- Carries the inner end of a hand-turned shaft that draws a tow pin down when the battery is flat.
- Datum: the shaft's axis, horizontal.
- Above: a steel plate, underside at 170, 7.94 thick, which may be slotted.
- Shaft: 12 mm journal, with 5.76 mm between its shoulder and the back of its arm.
- Arm: 26 wide. It swings down at the front and must stop 12° past straight down, towards the rear, so that the pin's spring holds it there.
- Turned back over the top, it should lie by its own weight at the rear, at least 60° from straight down.
- Torque by hand: about 9 N m. Rarely used.
- Yearly need: 150.

Both resting places can share one stop. With an 8 mm dowel 34 mm from the axis, the 26 mm arm touches when it is asin(17/34) = 30° away. Set at 42° past straight down, the dowel stops the arm at 12° from one side and at 72° from the other. That gives 300° of travel.

The hanger is then a plain strip of S235, 36 mm wide, with a foot drawn out to the rear for the dowel. At 4.76 mm thick it leaves 0.5 mm of play on each side between shoulder and arm. Stop and shaft push in opposite directions, so the strip feels little more than the 9 N m: about 9 MPa.

The laser cuts the outline; the dowel's hole is reamed to hold it by a press fit. The shaft's hole is 12.4 mm, loose enough for a shaft whose other end runs elsewhere. A 20 mm tab enters the plate above for welding.

CAD program (build123d, mm):

```python
"""Release hanger. It hangs under the pin's plate, about the release's axis, and carries the shaft's inner end and the stop."""

import math
from build123d import *

FRAME = 4.76
HEAVY = 7.94
BAR_Z = 328
BRIDGE_Z = BAR_Z - HEAVY
CRANK_HUB = 13
RELEASE_AT = (657, 150)
RELEASE_PAST = 12
RELEASE_JOURNAL = 12
RELEASE_PEG, RELEASE_STOP, RELEASE_STOP_R = (12, 24), (8, 16), 34
RELEASE_SPAN = math.degrees(math.asin((CRANK_HUB + RELEASE_STOP[0] / 2) / RELEASE_STOP_R))  # from the arm to the stop that it lies on
RELEASE_STOP_AT = Vector(0, -RELEASE_STOP_R).rotate(Axis.Z, RELEASE_PAST + RELEASE_SPAN)
HANGER_W = 36
HANGER_TAB = 20
CUT = Mode.SUBTRACT
RELEASE_SEATS = [d - 0.03 for d in (RELEASE_PEG[0], RELEASE_STOP[0], RELEASE_JOURNAL)]  # holes for peg and stop; the shaft's journal

up, half, (y, z), edge = BRIDGE_Z - RELEASE_AT[1], HANGER_W / 2, tuple(RELEASE_STOP_AT)[:2], 13
with BuildPart() as hanger:
    with BuildSketch(Plane.YZ) as flat:
        Polygon((-half, up), (-half, -half), (y - edge, z - edge), (y + edge, z - edge), (y + edge, z + edge), (half, half), (half, up), align=None)
        fillet(flat.vertices().filter_by_position(Axis.Y, z - edge - 1, half + 1), 6)
        with Locations((0, up)):
            Rectangle(HANGER_TAB, 2 * (HEAVY - 2))
        Circle(RELEASE_JOURNAL / 2 + 0.2, mode=CUT)
        with Locations((y, z)):
            Circle(RELEASE_SEATS[1] / 2, mode=CUT)
    extrude(amount=FRAME)

result = hanger.part
```
